A quadcopter's arm ends in a 5 mm thick spar, squeezed between two blocks that stand between frame plates 20 mm apart; this is the fixed block, and it must also hold the arm in place while the clamping bolts go in from the far side. Taking the middle of the spar's face as datum, 10 mm above the lower plate, the spar has a 3.2 mm hole there and 3.3 mm holes 8 mm to either side, and both plates have 3.3 mm holes 13 mm to either side, 3 mm out from the spar's face. The arm brings 7 N m about the datum, a quarter of a 2 kg camera hangs from one of the lower plate screws, and 600 are needed a year.

The block is a short piece of 6061 bar, 34 × 6 × 20 mm, sawn and drilled. Every face is flat, so nothing needs milling to shape.

Its 6 mm thickness puts the plate screws on its centreline, 3 mm from the spar, with 1.5 mm of metal beside each M3 thread. These holes are drilled right through at 2.5 mm and tapped 9 mm deep from both ends, enough for a long screw carrying the camera.

Two M3 threads across the block take the clamping bolts. At 16 mm spacing, 7 N m asks for about 440 N at each. The spar's holes have play, so friction must hold this, and the threads run through all 6 mm to allow a firm bolt. Between them a 3 mm reamed hole takes a pressed dowel, on which the arm hangs while it is bolted.

The part in CadQuery (millimetres):

```python
"""Tapped block. The origin is on the lower plate, in the middle of the block's thickness: 10 mm below the datum and 3 mm out from the spar's face."""

import cadquery as cq

BAY_H = 20
BLOCK_L = 34
BLOCK_T = 6
BLOCK_SCREWS = 26
BLOCK_BOLTS = 16
BLOCK_THREAD = 9
DOWEL_D = 3
bolt_hole = 3
middle_hole = DOWEL_D

result = (
    cq.Workplane("XY")
    .box(BLOCK_L, BLOCK_T, BAY_H, centered=(True, True, False))
    .faces(">Z")
    .workplane(origin=(0, 0, 0))
    .rarray(BLOCK_SCREWS, 1, 2, 1)
    .cboreHole(2.5, 3, BLOCK_THREAD)
    .faces("<Z")
    .workplane(origin=(0, 0, 0))
    .rarray(BLOCK_SCREWS, 1, 2, 1)
    .hole(3, BLOCK_THREAD)
    .faces("<Y")
    .workplane(origin=(0, 0, BAY_H / 2))
    .pushPoints([(0, 0)])
    .hole(middle_hole)
    .faces("<Y")
    .workplane(origin=(0, 0, BAY_H / 2))
    .rarray(BLOCK_BOLTS, 1, 2, 1)
    .hole(bolt_hole)
)
```
